The rim of a robot's suction gripper has to seal on filled sacks, whose tops are domed and creased. The sacks measure 750 × 450 mm and weigh up to 50 kg.

The rim hangs under a flat plate of 670 × 350 mm. Along each long side a bar, 470 mm long and 15 mm deep, backs it against sideways swing; the bars' inner faces lie 145 mm from the plate's centre line. Screens and their screws fill the middle, 417 × 116 mm. Two identical layers, one under the other, make up the rim, and the sack needs at least 20 mm of give below the bars. The vacuum may reach 0.6 bar. It is a wearing part that depot staff replace: 600 a year for new machines.

Closed-cell foam follows creases and does not leak through its own body. Cut from 20 mm sheet, it needs no mould, and a worn layer is cheap to replace. Two layers, glued, stand 40 mm deep, which leaves 25 mm of give below the 15 mm bars.

The ring is 580 × 290 mm outside, so its long sides lie right against the bars, and it stays well inside a sack's outline. A rim 40 mm wide leaves an opening of 500 × 210 mm, clear of the screens. Outer corners of 80 mm and inner ones of 40 mm share their centres, so the rim is equally wide all round and presses evenly.

The opening has about 103,600 mm². A 50 kg sack then needs only 0.05 bar, which leaves a lot in hand for leaks. At a full 0.6 bar the foam would carry 0.1 N/mm².

The part in FreeCAD (millimetres):

```python
"""Foam seal."""

import FreeCAD as App
import Part
from FreeCAD import Vector

FOAM = (580, 290)
FOAM_RIM = 40
FOAM_T = 20


def oblong(size, radius, height):
    box = Part.makeBox(size[0], size[1], height, Vector(-size[0] / 2, -size[1] / 2, 0))
    corners = [e for e in box.Edges if e.BoundBox.ZLength > height / 2]
    return box.makeFillet(radius, corners)


foam = oblong(FOAM, 2 * FOAM_RIM, FOAM_T)
foam = foam.cut(oblong([s - 2 * FOAM_RIM for s in FOAM], FOAM_RIM, FOAM_T))

result = foam
Part.show(result)
```
